In a 10 mL bottle-top dispenser the glass piston hangs from this screw, which sets its height in the handle so that the full dose can be trimmed to within 1%. Heights count from the lower end of the handle cap's M18x1 bore, which is 12 mm long: the piston's head, 12 mm wide and 3 mm thick on a 9 mm neck with 5 mm free below the head, has its underside at 0.5 mm, and a lid's locking hexagon, 9.8 mm across flats, reaches down to 7.9 mm; trimming needs one turn up and two down. The piston has an area of 196 mm² and only 0.012 mm of clearance in its cylinder, which alone may guide it, and it pushes with 15 N or pulls with 20 N if the inlet is blocked; it comes out for cleaning, everything is autoclaved at 121 °C, and 20,000 are made a year.

The screw must hold the piston lengthwise without steering it. The head therefore sits in a T-slot with 0.3 mm of play all round and 0.1 mm lengthwise, free to tilt and centre itself. A fixed head would force the piston against a bore that leaves it only 0.012 mm.

The neck snaps in from the side through an 8.4 mm throat, 0.6 mm narrower than the glass. Once the screw is in the cap, the cap's bore closes the slot, so the head can't slide out. A 3 mm ledge carries the pull.

One turn moves the piston 1 mm, or 0.2 mL. The lid's hexagon locks the screw in sixths of a turn, 0.033 mL each, a third of the 0.1 mL allowed. The socket is 10 mm across flats and 5 mm deep, so the hexagon enters it by 3 mm.

The screw is 13.5 mm long and moulded in PP. Split halves form the thread, and cores form socket and slot. The lowest 1.5 mm is plain, which keeps the gate off the thread.

The part in CadQuery (millimetres):

```python
"""Calibration screw. The piston's head snaps in from the side, and is free to turn, tilt and centre itself. Hexagon socket above.
Origin on the screw's lower end, 2.6 mm below the lower end of the cap's bore."""

import cadquery as cq

HEAD_D = 12
HEAD_T = 3
NECK_D = 9
FLOAT, END_PLAY = 0.3, 0.1  # of the piston's head in the calibration screw: a side, and lengthwise
ADJUSTER_D = 18
ADJUSTER_HEX = 10
ADJUSTER_H = 13.5
ADJUSTER_LEDGE = 3
HEX_DEPTH = 5


def head_room():
    """In the calibration screw, for the piston's head."""
    r = HEAD_D / 2 + FLOAT
    outline = (
        cq.Sketch()
        .polygon([(-r, -r + 0.1), (ADJUSTER_D, -r - 0.2), (ADJUSTER_D, r + 0.2), (-r, r - 0.1), (-r, -r + 0.1)])
        .vertices("<X")
        .fillet(r - 0.2)
    )
    return cq.Workplane("XY", origin=(0, 0, ADJUSTER_LEDGE)).placeSketch(outline).extrude(HEAD_T + END_PLAY)


r, throat = ADJUSTER_D / 2, NECK_D / 2 - 0.3

# The neck's seat, and the throat that widens towards the side
neck_room = cq.Workplane("XY").circle(NECK_D / 2 + FLOAT).extrude(ADJUSTER_LEDGE)
entry = (
    cq.Workplane("XY")
    .polyline([(0, -throat), (3, -throat), (r + 5, -throat - 2.2), (r + 5, throat + 2.2), (3, throat), (0, throat)])
    .close()
    .extrude(ADJUSTER_LEDGE)
)

# Two corners of the hexagon lie on the Y axis
socket = (
    cq.Workplane("XY", origin=(0, 0, ADJUSTER_H))
    .polygon(6, ADJUSTER_HEX, circumscribed=True)
    .extrude(-HEX_DEPTH, taper=1)
    .rotate((0, 0, 0), (0, 0, 1), 30)
)

result = (
    cq.Workplane("XY")
    .circle(r)
    .extrude(ADJUSTER_H)
    .cut(head_room())
    .cut(neck_room.union(entry))
    .cut(socket)
)
```
